This link pulls and pushes a robot's knee. It joins a crank in the thigh to a lever on the shank, and carries up to 10 kN both ways at the ends of travel.

Datum: the crank's pin at (0, 0). The shank's pin is at (167.3, 0). Both pins are 12 mm and run in wrapped bushes, 14 mm outside and 10 mm long, which are pressed into the link. At both ends the link works in slots 11 mm wide.

Four things come close. With the knee fully bent, a 17.6 mm spacer on the knee axis lies beside the link, centred at (125, 15.1), and so does a corner of a block in the thigh, rounded to a radius of 7 mm about (22.7, 15). Rubber bumpers end the bend; pressed flat, they let both come 1.2 mm nearer. At about 70° of bend, the lower edge of the thigh's guard lies 7 mm off the centre line, 81 mm from the crank's pin. With the leg straight, corners of the crank lie about 8 mm off the centre line, 42 and 58 mm from the crank's pin. Which side they are on depends on how the link is fitted, and it should fit either way round its long axis. We need 200 a year.

Four near misses set the outline. At x 125 the spacer's surface is 15.1 − 8.8 = 6.3 mm from the centre line. The neck there is 8 mm wide, which leaves 2.3 mm, or 1.1 mm with the bumpers pressed flat. Along the crank's corners the bar is 12 mm wide and leaves 2 mm. The same width leaves 1 mm to the guard. The block's surface is 15 − 7 = 8 mm from the centre line and the link's edge there 6.1 mm, which leaves 1.9 mm, or 0.7 mm with the bumpers pressed flat. Both edges are alike, so it fits either way round its long axis.

A thickness of 10 mm leaves 0.5 mm a side in the slots and matches the bushes' length. The neck then has 80 mm², and 10 kN gives 125 MPa. The eyes are 24 mm across round a 14 mm bore, so their two sides have 100 mm² and see 100 MPa. 7075-T6 yields near 500 MPa, so steel is not needed.

It is a flat profile with two bores, milled from plate in two set-ups and anodised. Wide hollows blend the neck into the eyes.

The model, in build123d:

```python
"""Knee coupler. Its neck passes the knee spacers even with the bumpers pressed flat."""

import math
from build123d import *

THIGH = 285
LEAD_IN = 0.5
X = Vector(1, 0, 0)
Y = Vector(0, 1, 0)
Z = Vector(0, 0, 1)
HERE = Location()


def spot(at, z=Z, x=None):
    """A place at a point, with its own z and x directions."""
    return Location(Plane(at, x_dir=x, z_dir=z))


def closed(runs):
    """The face inside a chain of corners (one point) and arcs (three points), joined by straight lines."""
    edges = []
    for run, following in zip(runs, runs[1:] + runs[:1]):
        if len(run) == 3:
            edges.append(Edge.make_three_point_arc(*run))
        if (following[0] - run[-1]).length > 1e-6:
            edges.append(Edge.make_line(run[-1], following[0]))
    return Face(Wire(edges))


def outline(*corners):
    """A polygon through corners (u, v), or (u, v, radius) where it is rounded."""
    points, runs = [Vector(*c[:2]) for c in corners], []
    for k, (p, corner) in enumerate(zip(points, corners)):
        if len(corner) < 3 or not corner[2]:
            runs.append([p])
            continue
        back, on = (points[k - 1] - p).normalized(), (points[(k + 1) % len(points)] - p).normalized()
        half, r = math.acos(back.dot(on)) / 2, corner[2]
        runs.append([p + back * r / math.tan(half), p + (back + on).normalized() * (r / math.sin(half) - r), p + on * r / math.tan(half)])
    return closed(runs)


def belt(*wheels):
    """The outline that a belt takes anticlockwise round wheels (u, v, radius); a negative radius is a hollow."""
    normals = []
    for a, b in zip(wheels, wheels[1:] + wheels[:1]):
        angle = math.atan2(b[1] - a[1], b[0] - a[0]) - math.acos((a[2] - b[2]) / math.dist(a[:2], b[:2]))
        normals.append(angle)
    runs = []
    for k, (u, v, r) in enumerate(wheels):
        sweep = (normals[k] - normals[k - 1]) % math.tau - math.tau * (r < 0)
        runs.append([Vector(u + r * math.cos(a), v + r * math.sin(a)) for a in (normals[k - 1], normals[k - 1] + sweep / 2, normals[k])])
    return closed(runs)


ACROSS = {"x": (Plane.YZ, X), "y": (Plane.XZ, Y), "z": (Plane.XY, Z)}


def laid(axis, sketch, level, place):
    plane, way = ACROSS[axis]
    return [face.moved(place * Pos(way * level) * plane.location) for face in (sketch if isinstance(sketch, list) else [sketch])]


def heading(place, way):
    return (place * Pos(way)).position - place.position


def pad(axis, sketch, a, b, place=HERE, mode=Mode.ADD):
    """Extrudes one sketch or several along an axis from a to b."""
    extrude(laid(axis, sketch, min(a, b), place), abs(b - a), dir=heading(place, ACROSS[axis][1]), mode=mode)


def chamfered(profile):
    """A turned profile of corners (diameter, z) or (diameter, z, chamfer), as points (radius, z)."""
    points, out = [Vector(c[0] / 2, c[1]) for c in profile], []
    for k, (p, corner) in enumerate(zip(points, profile)):
        ends = [p + (q - p).normalized() * corner[2] for q in (points[k - 1], points[(k + 1) % len(points)])] if len(corner) > 2 else [p]
        out += [(e.X, e.Y) for e in ends]
    return out


def half_section(profile):
    return outline(*chamfered(profile)).moved(Plane.XZ.location)


def turned(profile):
    return Solid.revolve(half_section(profile), 360, Axis.Z)


def drill(places, *steps):
    """Stepped holes along the z of each place, through corners (diameter, z)."""
    tool = turned([(0, steps[0][1]), *steps, (0, steps[-1][1])])
    add([tool.moved(place) for place in places], mode=Mode.SUBTRACT)


def seat(place, d, depth, lead_in=LEAD_IN):
    """A fitting bore with its lead-in, from the place along its z."""
    drill([place], *([(d + 2 * lead_in, 0)] if lead_in else []), (d, lead_in), (d, depth))


KNEE_MOTOR = (-10, -118)
COUPLER_HALF = 5
COUPLER_EYE = 14  # wrapped bush 12 x 14
COUPLER = math.hypot(KNEE_MOTOR[0], THIGH + KNEE_MOTOR[1])

flank = ((24, -26, -20), (COUPLER - 80, 0, 6), (COUPLER - 42, -64, -60))
with BuildPart() as part:
    pad("z", belt((0, 0, 12), *flank, (COUPLER, 0, 12), *((u, -v, r) for u, v, r in reversed(flank))), -COUPLER_HALF, COUPLER_HALF)
    for x in (0, COUPLER):
        seat(spot((x, 0, COUPLER_HALF), -Z), COUPLER_EYE, 2 * COUPLER_HALF)

result = part.part
```
